- Carries a mains adapter on the tube of a light stand, 19 to 25 mm thick.
- Adapter: 110 x 48 x 26 mm, up to 0.5 mm over size, 210 g. It has an inlet at one end and a cord at the other, both to stay free. It goes in and out by hand.
- A separate jaw, about 30 mm wide, closes round the tube. Datum: the middle of the adapter's underside. The jaw's hinge pin lies 17 mm below and 48 mm behind it. With no tube in it, the jaw shuts against the cradle with a flat face, which lies 8 mm in front of this pin's axis and then leans 9 degrees, its top toward the adapter.
- An M5 swing bolt with an eye 6 mm wide and 12 mm across pulls the jaw shut. Its pin lies 27.5 mm above and 22 mm behind the datum.
- Both pins are 4.9 mm thick and 40 mm long. The bolt pulls with up to 1,000 N.
- Yearly quantity: 20,000.

Clamping with 1,000 N and a springy catch in one piece call for PA6-GF30, injection moulded, with 2.5 mm behind the adapter.

The adapter slides in endways under four hooks, which leave both ends open. At its sides, at each end and under the hooks it has at least 0.6 mm of play, enough for a case 0.5 mm over size. Ramps 6 mm long lead it in. Windows in the back plate let the mould form the hooks without slides.

A stop ends the travel, and a 2 mm barb on a tongue 12 mm wide closes behind the adapter. Bending the tongue down 2 mm strains it by about 1.5 x 2.5 x 2 / 32.6² = 0.7%, which this plastic bears. A 30 mm wide thumb tab frees it.

Behind the plate, a V of 120 degrees centres any tube in the range. Lugs and ears carry the pins. The thick lugs are grooved into ribs, since solid lumps would sink. One slide forms both pin holes, 4.87 mm wide for a press fit.

CAD program (FreeCAD, mm):

```python
"""Cradle. The origin is the brief's datum; X runs along the adapter, Y is the brief's up, and behind is -Z."""

import math

import FreeCAD as App
import Part
from FreeCAD import Vector

adapter_l, adapter_h, adapter_t = 110, 48, 26
cradle_l, cradle_h, cradle_wall, hook_from, hook_to, hook_reach = 116, 54.5, 2.5, 26, 43.5, 18
adapter_play, ramp_l, ramp_h = 0.6, 6, 1.7  # for a case that is 0.5 over size; the hooks' lead-in
tongue_w, tongue_l, barb_l, barb_h, tab_w, tab_l = 12, 35, 5, 2, 30, 8
clamp_w, eye_w, lug_r, swing_pin = 40, 6, 6, (27.5, -22)
jaw_pin = (-17, -48)
ear_t = 4.5
vee_y = 2.3
vee_z = -17.5
jaw_stop = -40
pin_hole = 4.87
jaw_shut = 9
channel_w, hook_z, cradle_front = adapter_h + 2 * adapter_play + 0.5, adapter_t + adapter_play, adapter_t + 3
hook_w = channel_w / 2 - hook_reach


def both(points):
    """The points with their mirror images about both axes."""
    return sorted({(i * x, j * y) for x, y in points for i in (-1, 1) for j in (-1, 1)})


hooks = both([((hook_from + hook_to) / 2, hook_reach + hook_w / 2)])


def pad(w, h, z0, z1, r=0, at=((0, 0),), draft=1):
    """Drafted blocks that narrow from z0 toward z1; upright ones may have corners of radius r."""
    length = abs(z1 - z0)
    inset = length * math.tan(math.radians(draft))
    block = Part.makeWedge(
        -w / 2, 0, -h / 2, -h / 2 + inset, -w / 2 + inset,
        w / 2, length, h / 2, h / 2 - inset, w / 2 - inset,
    )
    # the wedge narrows along Y
    block = block.rotated(Vector(0, 0, 0), Vector(1, 0, 0), 90 if z1 > z0 else -90)
    if r:
        upright = [e for e in block.Edges if abs(e.tangentAt(e.FirstParameter).z) > 0.99]
        block = block.makeFillet(r, upright)
    return Part.makeCompound([block.translated(Vector(x, y, z0)) for x, y in at])


def extrude_y(points, width):
    """A closed outline of (x, z) points, extruded to a width centred on Y = 0"""
    corners = [Vector(x, width / 2, z) for x, z in points]
    return Part.Face(Part.makePolygon(corners + corners[:1])).extrude(Vector(0, -width, 0))


def clamp_rod(pin, r):
    """A cylinder about a pin's axis, as long as the clamp is wide"""
    return Part.makeCylinder(r, clamp_w, Vector(-clamp_w / 2, *pin), Vector(1, 0, 0))


def hook_windows():
    """The openings in the back plate through which the hooks and their lead-ins are moulded"""
    windows = []
    for x in (-hook_to, hook_from):
        end = x + hook_to - hook_from + 1
        windows.append(extrude_y([
            (x - 1, -cradle_wall), (end, -cradle_wall), (end, hook_z),
            (x + ramp_l, hook_z), (x, hook_z + ramp_h), (x - 1, hook_z + ramp_h),
        ], cradle_h))
    return Part.makeCompound(windows).common(
        pad(hook_to - hook_from + 1, hook_w + 0.9, -cradle_wall, cradle_front, at=hooks, draft=0.5)
    )


lug_front = [(swing_pin[0] + 4.4, swing_pin[1] + 4), (cradle_h / 2 + 0.2, swing_pin[1] + 9.5), (cradle_h / 2, -cradle_wall)]

back, front, side, end_x = -cradle_wall, cradle_front, (clamp_w + eye_w) / 4 + 0.1, adapter_l / 2 + adapter_play
grooves = [s * side + k for s in (-1, 1) for k in (-3.5, 3.5)]

# lugs for the swing bolt, and a V for the stand's tube
corners = [Vector(-clamp_w / 2, y, z) for y, z in [
    (-13, back), (vee_y - 15, vee_z - 8.7), (vee_y, vee_z), (vee_y + 13, vee_z - 7.5),
    (swing_pin[0] - 2, swing_pin[1] - 5.6), *lug_front,
]]
clamp = Part.Face(Part.makePolygon(corners + corners[:1])).extrude(Vector(clamp_w, 0, 0))
clamp = clamp.fuse(clamp_rod(swing_pin, lug_r))
clamp = clamp.common(pad((clamp_w - eye_w) / 2 - 0.2, 80, back, -30, at=both([(side, 0)]), draft=0.5))
clamp = clamp.cut(pad(4, 36, -30, back, at=[(x, 5.5) for x in grooves], draft=0.5))
clamp = clamp.cut(pad(3.8, 8, -10, swing_pin[1] + 1, at=[(x, swing_pin[0] + 4) for x in grooves]))
for x in (-side, side):
    clamp = clamp.fuse(Part.makeCylinder(3.8, 12, Vector(x - 6, *swing_pin), Vector(1, 0, 0)))

# ears for the jaw
ear_start = Vector(-clamp_w / 2, jaw_pin[0] - lug_r, jaw_pin[1])
ear_end = Vector(-clamp_w / 2, jaw_pin[0] + lug_r, jaw_pin[1])
ear_arc = Part.Arc(ear_start, Vector(-clamp_w / 2, jaw_pin[0], jaw_pin[1] - lug_r), ear_end).toShape()
ear_sides = Part.makePolygon([
    ear_end,
    Vector(-clamp_w / 2, jaw_pin[0] + lug_r + 0.6, back),
    Vector(-clamp_w / 2, -cradle_h / 2 + 0.5, back),
    ear_start,
])
ears = Part.Face(Part.Wire([ear_arc, *ear_sides.Edges])).extrude(Vector(clamp_w, 0, 0))
ears = ears.common(
    pad(ear_t + 0.3, 80, back, -60, at=both([((clamp_w - ear_t - 0.3) / 2, 0)]), draft=0.5)
)

# ties the ears and stops the jaw
shut_jaw = Part.makeBox(80, 80, 20, Vector(-40, -40, jaw_stop - 20))
shut_jaw = shut_jaw.rotated(Vector(0, *jaw_pin), Vector(1, 0, 0), jaw_shut)
tie = pad(clamp_w - ear_t, 3, back, jaw_stop, at=[(0, -13.2)], draft=0.5).cut(shut_jaw)

half = [
    (cradle_l / 2, back), (cradle_l / 2 - 0.2, 16), (hook_to + 1.5, adapter_t),
    (hook_to + 0.4, front), (hook_from - 0.4, front), (hook_from - 2, adapter_t - 5),
]
outline = extrude_y(half + [(-x, z) for x, z in reversed(half)], cradle_h)

p = pad(cradle_l + 2, cradle_h, back, front, draft=0.5)
long_edges = [e for e in p.Edges if e.BoundBox.ZMin > front - 0.1 and e.BoundBox.XLength > 1]
p = p.makeChamfer(1.6, long_edges)
p = p.common(outline)
p = p.cut(pad(cradle_l + 2, channel_w, front, 0, draft=0.5))
p = p.fuse(pad(hook_to - hook_from, hook_w + 0.2, hook_z, front, 1, hooks, 0))
p = p.cut(hook_windows())

# An end stop, and a barb on a tongue that closes behind the adapter
barb = extrude_y(
    [(-end_x - barb_l, back), (-end_x, back), (-end_x, barb_h), (-end_x - 0.5, barb_h), (-end_x - barb_l, 0)],
    tongue_w,
)
p = p.fuse(pad(2, 30, 0, 5, at=[(end_x + 1, 0)]))
p = p.cut(pad(tongue_l, 1.5, back, 0, at=[((tongue_l - cradle_l) / 2, s * (tongue_w + 1.5) / 2) for s in (-1, 1)], draft=0))
p = p.fuse(barb)

# The thumb tab at the tongue's end
p = p.fuse(pad(tab_l - 1.5, tab_w, back, 0, 1, [(-(cradle_l + tab_l + 1.5) / 2, 0)], 0))

p = p.fuse(clamp).fuse(ears).fuse(tie)
for pin in (swing_pin, jaw_pin):
    p = p.cut(clamp_rod(pin, pin_hole / 2))

result = p.removeSplitter()
Part.show(result)
```
